This is the tray of a slide-in mains unit, the lowest in a 19-inch cabinet. Datum: middle of the front panel's back; y runs backward, z up.

The steel front panel closes the tray at y = 0, a steel rear plate at y = 520 mm. The unit passes between rails 450 mm apart, in a bay reaching z = ±133 mm. It rests, with up to 450 N, on two angles whose tops lie at z = -128 and whose inner edges are at x = ±195.

Fitted from above, at (x, y):
- transformer, 13 kg: M5 at x = -175 and -55, y = 342 and 458
- earth bar: M5 at (43, 440) and (147, 440)
- filter, 1.4 kg: M4 at (10, 372) and (180, 372)
- device rail: M4 at (±180, 205)

A removable 1.5 mm lid takes M4 screws with 3.1 mm heads at x = ±209, y = 90 and 430. Build 40 a year.

A tray that holds a 13 kg transformer, slides on two angles and is wired from above wants a closed floor, high sides and an open top. One 1.9 mm steel sheet, laser-cut and folded to a lipped channel, gives all three without tooling. Steel also welds to the front panel and rear plate, which close the ends and hold the channel square. Powder coat follows the welding, with all threads, the seats of earth bar and filter, and the earth tab welded to the rear plate masked. The bar's seat, 120 x 12 mm about (95, 440), must stay bare metal: the steel case is earthed through it, and coat would insulate it. So must the filter's, 184 x 70 mm about (95, 372): its metal case has no earth wire and is earthed through the floor. The tab takes the strap that earths the cabinet's frame.

The channel is 440 mm wide, 5 mm clear of each rail. It is 252 mm high, with its top at z = 124. Lid and screw heads reach 124 + 1.5 + 3.1 = 128.6 mm, inside the bay's 133.

Lips 18 mm wide turn inward. They stiffen the long top edges and take the lid's M4 threads without adding width.

Rail and filter are light, so M4 threads in the sheet hold them. M5 would get only 1.9 / 0.8 = 2.4 pitches, so the transformer and earth bar have 6.4 mm holes for clinch nuts. These lie at least 15 mm inside the support angles.

The model, in FreeCAD:

```python
"""Power chassis."""

import FreeCAD as App
import Part
from FreeCAD import Vector

CHASSIS = 1.9
CLINCH_D = 6.4  # seat of an M5 clinch nut
POWER_X, POWER_D, POWER_Z0, POWER_Z1, POWER_FLANGE = 220, 520, -128, 124, 18
LID_SCREWS = [(x, y) for x in (-209, 209) for y in (90, 430)]
DIN_Y = 205
DIN_SCREWS = (-180, 180)
TRANSFORMER_AT, TRANSFORMER_HOLES = (-115, 400), (120, 116)
FILTER_AT, FILTER_HOLES = (95, 372), (-85, 85)
EARTH_AT = (95, 440)
EARTH_FIXINGS = (-52, 52)
Z = Vector(0, 0, 1)


def span(size, middle=0):
    return middle - size / 2, middle + size / 2


def corners(across, along):
    return [(u, v) for u in span(across) for v in span(along)]


def drill(d, depth, points, way):
    return [Part.makeCylinder(d / 2, depth, Vector(*point), way) for point in points]


def rounded_box(inset, r):
    """Envelope of the chassis, inset all round, with its edges along y rounded."""
    box = Part.makeBox(
        2 * (POWER_X - inset),
        POWER_D,
        POWER_Z1 - POWER_Z0 - 2 * inset,
        Vector(inset - POWER_X, 0, POWER_Z0 + inset),
    )
    return box.makeFillet(r, [e for e in box.Edges if e.BoundBox.YLength > POWER_D / 2])


def floor_screws():
    """Tapped holes in the power chassis, by what they hold."""
    return {
        "rail": [(x, DIN_Y) for x in DIN_SCREWS],
        "filter": [(FILTER_AT[0] + x, FILTER_AT[1]) for x in FILTER_HOLES],
    }


def earth_screws():
    return [(EARTH_AT[0] + x, EARTH_AT[1]) for x in EARTH_FIXINGS]


def transformer_screws():
    return [(TRANSFORMER_AT[0] + x, TRANSFORMER_AT[1] + y) for x, y in corners(*TRANSFORMER_HOLES)]


lip = POWER_X - POWER_FLANGE
chassis = rounded_box(0, 2 * CHASSIS).cut(rounded_box(CHASSIS, CHASSIS))
# opening between the lips
chassis = chassis.cut(Part.makeBox(2 * lip, POWER_D, 3 * CHASSIS, Vector(-lip, 0, POWER_Z1 - 2 * CHASSIS)))

holes = drill(4, CHASSIS, [(x, y, POWER_Z1) for x, y in LID_SCREWS], Z * -1)
holes += drill(4, CHASSIS, [(x, y, POWER_Z0) for group in floor_screws().values() for x, y in group], Z)
holes += drill(CLINCH_D, CHASSIS, [(x, y, POWER_Z0) for x, y in transformer_screws() + earth_screws()], Z)

result = chassis.cut(holes)
Part.show(result)
```
